At the top of a forklift's moving inner mast, one part joins the two uprights, takes the push of the lift rams and carries the chain sheaves. Take the uprights' middle line as y = 0, forks toward +y, and the mast's centre as x = 0. The uprights are channels 114.3 mm deep in y, with outer faces at x = ±280, and end at this part's underside. Two rams push up with 16 kN each at x = ±275, y = -97, each held by an M12 screw from above. The sheaves hang below on lugs 12.7 mm thick and pull down with 15 kN each at x = ±163, y = -51. When lowered, this part lies inside the fixed mast, whose uprights leave 568 mm between them from y = -57 to 57, and whose head plate leaves 609 mm from there to y = -127. The mast with its fork carriage, about 290 kg, is also craned into place from here. 120 a year.

The rams push outside the sheaves, so the part is a beam in bending: 15 kN × 112 mm = 1.7 kN·m across its middle. A flat plate of S355, 31.75 mm thick, carries this at about 62 MPa, measured through a lifting thread. It also gives a plain face for welding the uprights and lugs. At this thickness it is flame cut, then drilled and tapped.

The body is 560 mm wide, flush with the uprights' outer faces and with their edges on the fork side. The rams' axes lie 40 mm beyond the uprights on the other side, so the plate runs on to y = -121 and widens there to 598 mm. That leaves 24 mm of plate from each ram's axis to the edge. The ram holes are 13.5 mm for M12.

Two M16 threads for eye bolts lie at x = ±35, y = 29, set toward the carriage's weight.

The part in build123d (millimetres):

```python
"""Crown plate. Its underside is z = 0; the uprights' middle line, y = 0 in the brief, lies at y = -119 here."""

import math
from build123d import *

def grid(us, vs):
    return [(u, v) for u in us for v in vs]


def both(u):
    return (-u, u)


T32 = 31.75
clear = {3: 3.4, 4: 4.5, 5: 5.5, 6: 6.6, 8: 9, 10: 11, 12: 13.5, 16: 17.5}
channel_depth = 114.3
mast_y = -119
mast_front, mast_back = mast_y - channel_depth / 2, mast_y + channel_depth / 2
inner_x = 280
crown_eyes = grid(both(35), (-90,))
ram = (275, -216)
CUT = Mode.SUBTRACT
SIGN = {"x": 1, "y": -1, "z": 1}


def plane(axis, level):
    """The sketch plane square to an axis: (y, z) on x, (x, z) on y, (x, y) on z."""
    return {"x": Plane.YZ, "y": Plane.XZ, "z": Plane.XY}[axis].offset(SIGN[axis] * level)


def point(axis, level, spot):
    u, v = spot
    return {"x": (level, u, v), "y": (u, level, v), "z": (u, v, level)}[axis]


def pull(sketch, axis, start, end, mode=Mode.ADD):
    extrude(sketch.sketch, amount=abs(end - start), dir=point(axis, math.copysign(1, end - start), (0, 0)), mode=mode)


def outline(corners):
    """A face inside corners (u, v) or (u, v, radius)."""
    with BuildSketch(mode=Mode.PRIVATE) as face:
        with BuildLine():
            Polyline([c[:2] for c in corners], close=True)
        make_face()
        for u, v, *radius in corners:
            if radius:
                fillet(face.vertices().sort_by_distance((u, v, 0))[0], radius[0])
    return face.sketch


def symmetric(half):
    return [*half, *[(-c[0], *c[1:]) for c in reversed(half) if c[0]]]


def prism(axis, corners, start, end, mode=Mode.ADD):
    with BuildSketch(plane(axis, start)) as sketch:
        add(outline(corners))
    pull(sketch, axis, start, end, mode)


def rounds(axis, spots, d, start, end, mode=Mode.ADD):
    with BuildSketch(plane(axis, start)) as sketch:
        with Locations(*spots):
            Circle(d / 2)
    pull(sketch, axis, start, end, mode)


def holes(axis, spots, d, start, end):
    rounds(axis, spots, d, start, end, CUT)


ear, front, back = ram[0] + 24, ram[1] - 24, mast_front - 6
with BuildPart() as part:
    prism("z", symmetric([(ear, front, 15), (ear, back, 5), (inner_x, back, 5), (inner_x, mast_back, 4)]), 0, T32)
    holes("z", grid(both(ram[0]), ram[1:]), clear[12], 0, T32)
    holes("z", crown_eyes, 16, 0, T32)

result = part.part
```
